- The right-hand jet sword of a trencher swings on this pin and gets its water through it: 110 m3/h at 10 bar.
- Datum: the sword's centre plane, z outboard along the pivot axis.
- Inboard: a feed block with its face at z = −85, a bore 75 mm wide and 20 mm deep, and four M8 threads on an 80 mm square.
- Sword eye: two 80 mm plastic bushes, 25 mm long, centred at z = ±42.5, with thrust faces at z = ±63. Water leaves through a 56 mm opening in the middle of the eye's 90 mm bore.
- The sword swings from level to 68° down and needs full flow throughout.
- Outboard: a frame block above the pin from z = 65.5 to 115.5, its underside 10 mm over the axis, with M12 threads 22 mm either side of it at z = 90.5. The pin is offered up from below.
- Load: 15 kN across the eye. Sea water with sand. Four a year.

Pin and water pipe are one piece of 316, turned from bar and then milled. The journal is 79.75 mm, to run in the bushes, and has a 62 mm bore that stops at z = 30. Beyond that the pin is solid.

Inboard, a 74.9 mm spigot with an O-ring enters the block. A 128 mm flange takes the water's end thrust, 4.4 kN, on four M8 screws. A 98 mm collar beside it is the sword's thrust face, with 0.5 mm of play. Two grooves in the journal hold O-rings under the bushes.

The water port is a flat cut 12 mm from the axis and 56 mm long. It faces 34° below level, the middle of the swing, and opens 72° to each side, just enough to cover the eye's opening at both ends. The weakened section sees about 40 MPa.

The outboard end is milled to a tongue, from 8 mm above the axis to 20 mm below it. Two screws pull it up against the block, with 2 mm left for shims.

The model, in CadQuery:

```python
"""Right pivot pin. +x is up, and the sword points toward +y when level."""

import cadquery as cq

THICK = 12
END_PLAY = 0.5
WELD_ROOM = 2  # left between a welded seat and what is fitted to it, and filled with shims where it bears
SLIP = 0.1  # comes off a spigot
RUNNING = 0.25  # play of a pin in an acetal bush
LEAD = 1  # lead-in chamfer
DEEPEST = 68
SWORD_X = 225
EYE_L = 110
PIVOT_D, PIVOT_BORE, PIVOT_HEAD_D, PIVOT_BUSH_L = 80, 62, 98, 25
PIVOT_FLANGE_D, PIVOT_SCREWS = 128, 80
PIVOT_BUSH_FLANGE = 8
FEED_L = 280
FEED_SEAT_D = 75
FEED_SEAT_L = 20
WATER_PORT_W, WATER_PORT_FLOOR = 56, 12
TONGUE_L, TONGUE_UP, TONGUE_DOWN, TONGUE_BOLTS = 48, 8, 20, 44
BLOCK_T = 50

SWIVEL_HALF = EYE_L / 2 + PIVOT_BUSH_FLANGE + END_PLAY
BLOCK_X = SWORD_X + SWIVEL_HALF + WELD_ROOM
PIVOT_FACE = FEED_L / 2 - SWORD_X
TONGUE_HOLES = [(side * TONGUE_BOLTS / 2, BLOCK_X - SWORD_X + BLOCK_T / 2) for side in (1, -1)]


def profile(*points):
    """Half section of a round piece, as (radius, z)."""
    return cq.Workplane("XZ").polyline(points).close()


def outside(d, z0, z1, edge=LEAD):
    """A diameter with both edges broken, from z0 up to z1."""
    return [(d / 2 - edge, z0), (d / 2, z0 + edge), (d / 2, z1 - edge), (d / 2 - edge, z1)]


class ORing:
    """A ring as sold, then its groove: diameter of the floor, width, and place along z."""

    def __init__(self, bore, cord, floor, width, at):
        self.bore = bore
        self.cord = cord
        self.floor = floor
        self.width = width
        self.at = at

    def groove(self, d, side=1):
        low, high = side * self.at - self.width / 2, side * self.at + self.width / 2
        return [(d / 2, low), (self.floor / 2, low), (self.floor / 2, high), (d / 2, high)]


PIVOT_RING = ORing(73, 4, floor=73.5, width=5, at=(EYE_L - PIVOT_BUSH_L) / 2)  # between pin and bush
FEED_RING = ORing(70, 3, floor=70.4, width=4.15, at=PIVOT_FACE - FEED_SEAT_L / 2)  # between pin and feed block
WATER_PORT_TURN = 90 + DEEPEST / 2  # the port looks along the middle of the swing
side = 1

journal, spigot, head = PIVOT_D - RUNNING, (FEED_SEAT_D - SLIP) / 2, PIVOT_FACE + THICK
mouth, end = PIVOT_FACE - FEED_SEAT_L + LEAD, SWIVEL_HALF + TONGUE_L

pin = profile(
    (PIVOT_BORE / 2 + LEAD, mouth), (spigot - LEAD, mouth), (spigot, mouth + LEAD), *FEED_RING.groove(2 * spigot), (spigot, PIVOT_FACE),
    *outside(PIVOT_FLANGE_D, PIVOT_FACE, head, 0.5), (PIVOT_HEAD_D / 2, head), (PIVOT_HEAD_D / 2, -SWIVEL_HALF), (journal / 2, -SWIVEL_HALF),
    *PIVOT_RING.groove(journal, -1), *PIVOT_RING.groove(journal),
    (journal / 2, end - 2), (journal / 2 - LEAD, end), (0, end), (0, WATER_PORT_W / 2 + 2), (PIVOT_BORE / 2, WATER_PORT_W / 2 + 2),
    (PIVOT_BORE / 2, mouth + LEAD),
).revolve(360, (0, 0, 0), (0, 1, 0))

pin = (
    pin.copyWorkplane(cq.Workplane("XY", origin=(0, 0, head)))
    .rarray(PIVOT_SCREWS, PIVOT_SCREWS, 2, 2)
    .hole(9)
)

water_port = (
    cq.Workplane("XY")
    .box(PIVOT_D, PIVOT_D, WATER_PORT_W, centered=(False, True, True))
    .translate((WATER_PORT_FLOOR, 0, 0))
    .rotate((0, 0, 0), (0, 0, 1), side * WATER_PORT_TURN)
)
pin = pin.cut(water_port)

beside_tongue = cq.Workplane("XY").box(PIVOT_D, PIVOT_D, TONGUE_L, centered=(False, True, False))
pin = pin.cut(beside_tongue.translate((TONGUE_UP, 0, SWIVEL_HALF)))
pin = pin.cut(beside_tongue.translate((-TONGUE_DOWN - PIVOT_D, 0, SWIVEL_HALF)))

result = (
    pin.copyWorkplane(cq.Workplane("YZ", origin=(TONGUE_UP, 0, 0)))
    .pushPoints(TONGUE_HOLES)
    .hole(13)
)
```
